Design the flat top strip of a robot's upper side cover. Dimensions are from the robot's centre lines, x to the side and y along.

The cover's outer face is at x = 505 near the ends. It slopes in from y = 370 to 280, and is at x = 475 between. The cover ends at y = ±490, and the next one starts 0.5 mm further on. A vertical band of 1.5 mm sheet stands under the outer edge. Inward is a box with its wall at x = 400 and 15 mm chamfers at y = ±500. A foam strip 3 mm thick runs round its foot and must be squeezed, to keep drips out. Under the strip is a steel plate reaching x = 434, with M4 threads at x = 424, y = 0 and ±445. Its tongues, at y = ±250 to ±295 and from ±470 outward, reach to 10 mm from the cover's outer face. The cover's screws must be reachable from above. People rest their hands on it. 200 a year, painted.

The foam sets the inner edge. I run it parallel to the box with a 2 mm gap, which squeezes the 3 mm strip by a third, and I carry the same gap round the chamfers.

The outer edge copies the band's outer face, waist included, so the strip lies on top of the band and is welded to it with nothing overhanging. That makes it 103 wide near the ends, 107 at the end edges, where it follows the chamfers, and 73 in the waist, over 980 of length.

It is 1.52 mm DC01, laser-cut and brushed to take the burr off an edge that hands will touch. Sheet this thin would sag at the outer edge by itself. Welded to the upright band it forms an angle section, which spans from tongue to tongue of the steel plate, and its inner part lies on the plate's rim.

Three 4.5 mm holes take M4 screws from above. Half a millimetre of play is enough to line the cover up with its neighbours.

The part in CadQuery (millimetres):

```python
"""Side top."""

from math import pi, tan
import cadquery as cq

SKIN = 1.52
CLEAR = {3: 3.4, 4: 4.5, 5: 5.5, 6: 6.6, 8: 9, 10: 11, 12: 13.5}
BODY_X = 505
WAIST_X, WAIST_Y, FLANK_Y = 475, 280, 370
BAND_SEAM_Y = 490
SIDE_TOP_SCREWS = [(424, y) for y in (-445, 0, 445)]
BOX_X = 400
BOX_Y = 500
BOX_CHAMFER = 15
BOX_SEAM = 2


def flank(reach):
    """The right side's outer face from -reach to +reach, with its waist."""
    return [(BODY_X, -reach), (BODY_X, -FLANK_Y), (WAIST_X, -WAIST_Y), (WAIST_X, WAIST_Y), (BODY_X, FLANK_Y), (BODY_X, reach)]


x, y = BOX_X + BOX_SEAM, BOX_Y - BOX_CHAMFER + BOX_SEAM * tan(pi / 8)
inner = [(x + y - BAND_SEAM_Y, BAND_SEAM_Y), (x, y), (x, -y), (x + y - BAND_SEAM_Y, -BAND_SEAM_Y)]

top = (
    cq.Workplane("XY")
    .polyline([*flank(BAND_SEAM_Y), *inner])
    .close()
    .pushPoints(SIDE_TOP_SCREWS)
    .circle(CLEAR[4] / 2)
    .extrude(SKIN)
)

# The waist's inner bends, then the outer bends
top = (
    top.edges("|Z")
    .edges(cq.selectors.BoxSelector((WAIST_X - 1, -WAIST_Y - 1, 0), (WAIST_X + 1, WAIST_Y + 1, SKIN)))
    .fillet(SKIN)
)
top = (
    top.edges("|Z")
    .edges(cq.selectors.BoxSelector((BODY_X - 1, -FLANK_Y - 1, 0), (BODY_X + 1, FLANK_Y + 1, SKIN)))
    .fillet(2 * SKIN)
)

result = top
```
